A 3.5 kg floor robot rests its nose on one swivelling caster. This part joins the caster's wheel to its stem. Datum: swivel axis, z from the floor, mm.

- Wheel: 22 diameter, 14 wide, on a 3 × 20 steel pin that is pressed in; axle 6 behind the swivel axis, z 11.
- Stem: 4 mm steel, pressed in from below, its 7 × 1.6 head seated at z 23.8. It turns in a bore of the chassis, 4.15 wide at z 27 and 4.38 at its top, z 38, and is clipped above.
- The chassis has a round well for the caster, radius 18.7 at its mouth and 18.5 at its roof, z 27, where its corner is rounded by 1. The fork must turn freely in it.
- Loads: 35 N down, 20 N sideways at the axle.
- Hair, grit and water from the floor; dirt should be kept off the wheel and out of the well.
- 50,000 a year.

Two pressed steel pins and a rubbing face call for a stiff plastic that keeps its grip, so this is glass-filled nylon, injection moulded, with slides for the axle bores.

A 36 mm disc nearly fills the well, leaving 0.6 mm all round against dirt. It stays 0.5 below the roof: only an 8.6 mm hub should touch, which keeps friction at a small radius. With a sharp upper edge the rim would rub too. That edge would be 0.3 mm from the well's rounded corner, and the wheel's load, 6 behind the axis and so outside the hub, tilts the fork by the stem's play: (0.075 + 0.19) / 11 = 0.024. That lifts the rim behind by 13.7 × 0.024 = 0.33 mm and would use up the gap. So the edge has a 0.5 mm chamfer, which leaves nearly 0.2 mm. The stem's bore is 3.97 mm and the axle's 2.98, both tight on their pins.

The cheeks are 2.7 mm thick and about 23 long. A side load of 20 N, 13.5 mm below the disc, bends one cheek with 20 × 13.5 / 28 = 10 MPa, which is little for this material. Their rounded corners sweep a radius of 16.7, inside the well.

A wall joins the cheeks ahead of the wheel. It stiffens them, and stands about 1.7 mm from the tread to keep off dirt from ahead. It ends at z 9, higher than the cheeks.

It doesn't keep clods out of the fork: as the wheel rolls forward, its tread comes down past this wall, and what clings to it has come up behind. So an apron, 2 mm thick, hangs there from the disc down to z 16.7, where it stands 0.5 mm from the tread, as close as the stem's head. It curves with the disc, 0.1 mm inside its edge, so that it turns freely in the well, and it joins the ends of the cheeks. The wheel still goes in from below.

The model, in build123d:

```python
"""Caster fork."""

import math
from build123d import *

DRAFT = 0.6
WALL = 2
PIN_GRIP = 0.02  # the axle in its bores; the knurls on its ends stand 0.1 higher and aren't drawn
CASTER_TRAIL = 6
CASTER_R = 11
CASTER_WELL = 18.7
CASTER_ROOF = 27
STEM_D = 4
STEM_Z = 23.8
SIDEWAYS = Plane.XZ  # outlines in x and z, pulled along -y


def poly(points, radius=0):
    """A polygon; a corner is rounded by its third number, or else by radius."""
    corners, runs = [Vector(p[0], p[1]) for p in points], []
    if sum(a.cross(b).Z for a, b in zip(corners, corners[1:] + corners[:1])) < 0:
        return poly(points[::-1], radius)
    for k, (corner, point) in enumerate(zip(corners, points)):
        r, back, on = point[2] if len(point) > 2 else radius, (corners[k - 1] - corner).normalized(), (corners[(k + 1) % len(corners)] - corner).normalized()
        half = math.radians(back.get_angle(on)) / 2
        runs.append([corner + back * (r / math.tan(half)), corner + (back + on).normalized() * (r / math.sin(half) - r), corner + on * (r / math.tan(half))] if r else [corner])
    return traced(runs)


def traced(runs):
    """A face through points and three-point arcs, with straight lines between them."""
    edges = []
    for run, following in zip(runs, runs[1:] + runs[:1]):
        if len(run) == 3:
            edges.append(Edge.make_three_point_arc(*run))
        if (Vector(run[-1]) - Vector(following[0])).length > 1e-6:
            edges.append(Edge.make_line(run[-1], following[0]))
    return Face(Wire(edges))


def rect(x0, x1, y0, y1, radius=0):
    return poly([(x0, y0), (x1, y0), (x1, y1), (x0, y1)], radius)


def disc(x, y, d):
    return Face(Wire.make_circle(d / 2, Plane((x, y, 0), x_dir=(0.8, 0.6, 0))))


def prism(outline, z0, z1, draft=DRAFT, on=Plane.XY):
    """The outline at z0, extruded to z1 and narrowing on the way by its draft."""
    base, way = Pos(0, 0, z0) * outline.face(), math.copysign(1, z1 - z0)
    solid = Solid.extrude(base, (0, 0, z1 - z0))
    if draft:
        walls = [f for f in solid.faces() if abs(f.normal_at().Z) < 0.5]
        solid = solid.draft(walls, Plane((0, 0, z0), z_dir=(0, 0, way)), draft)
    return on.location * solid


def level_edges(solid, height, axis=Axis.Z):
    return solid.edges().filter_by_position(axis, height - 0.001, height + 0.001)


def blend(part, radius, height, axis=Axis.Z):
    """Rounds the inside corners at that height."""
    fillet([edge for edge in level_edges(part, height, axis) if edge.is_interior], radius)


def listed(outlines):
    return outlines if isinstance(outlines, list) else [outlines]


def pad(outlines, z0, z1, draft=DRAFT, on=Plane.XY):
    add([prism(o, z0, z1, draft, on) for o in listed(outlines)])


def pocket(outlines, z0, z1, draft=DRAFT, on=Plane.XY):
    cut([prism(o, z0, z1, draft, on) for o in listed(outlines)])


def holes(points, d, z0, z1, on=Plane.XY):
    pocket([disc(*p[:2], d) for p in points], z0, z1, 0, on)


def cut(solids):
    add(solids, mode=Mode.SUBTRACT)


def side_cut(slides):
    cut([room for _, rooms in slides for room in rooms])


def caster_slides():
    return [(f"{'+-'[s > 0]}Y", [prism(disc(CASTER_TRAIL, CASTER_R, 3 - PIN_GRIP), s * 5, s * 50, 0, SIDEWAYS)]) for s in (-1, 1)]


slides = True

under = CASTER_ROOF - 0.5 - WALL
with BuildPart() as fork:
    pad(disc(0, 0, 2 * CASTER_WELL - 1.4), under + WALL, under, 0)
    chamfer(level_edges(fork, under + WALL), 0.5)  # clears the well's rounded corner when the fork tilts
    cheek = [(-9, 10, 3.6), (14, 10, 1.2), (14, 7.3, 1.2), (-6.6, 7.3, 1.2)]
    pad(poly(cheek + [(x, -y, r) for x, y, r in cheek[::-1]]), under, 7)
    blend(fork, WALL / 2, under)
    pocket(rect(-12, -4, -12, 12), 7, 9)  # the wall between the cheeks ends higher than they do
    apron = prism(disc(0, 0, 2 * CASTER_WELL - 1.6) - disc(0, 0, 2 * CASTER_WELL - 1.6 - 2 * WALL), under + 1, 16.7)
    add(apron & prism(rect(0, 20, -9.8, 9.8), CASTER_ROOF, 7))  # behind the wheel, where the tread comes up with its dirt
    pad(disc(0, 0, 8.6), STEM_Z, CASTER_ROOF, 0)  # it swivels on this small face
    holes([(0, 0)], STEM_D - 0.03, STEM_Z, CASTER_ROOF)
    if slides:
        side_cut(caster_slides())

result = fork.part
```
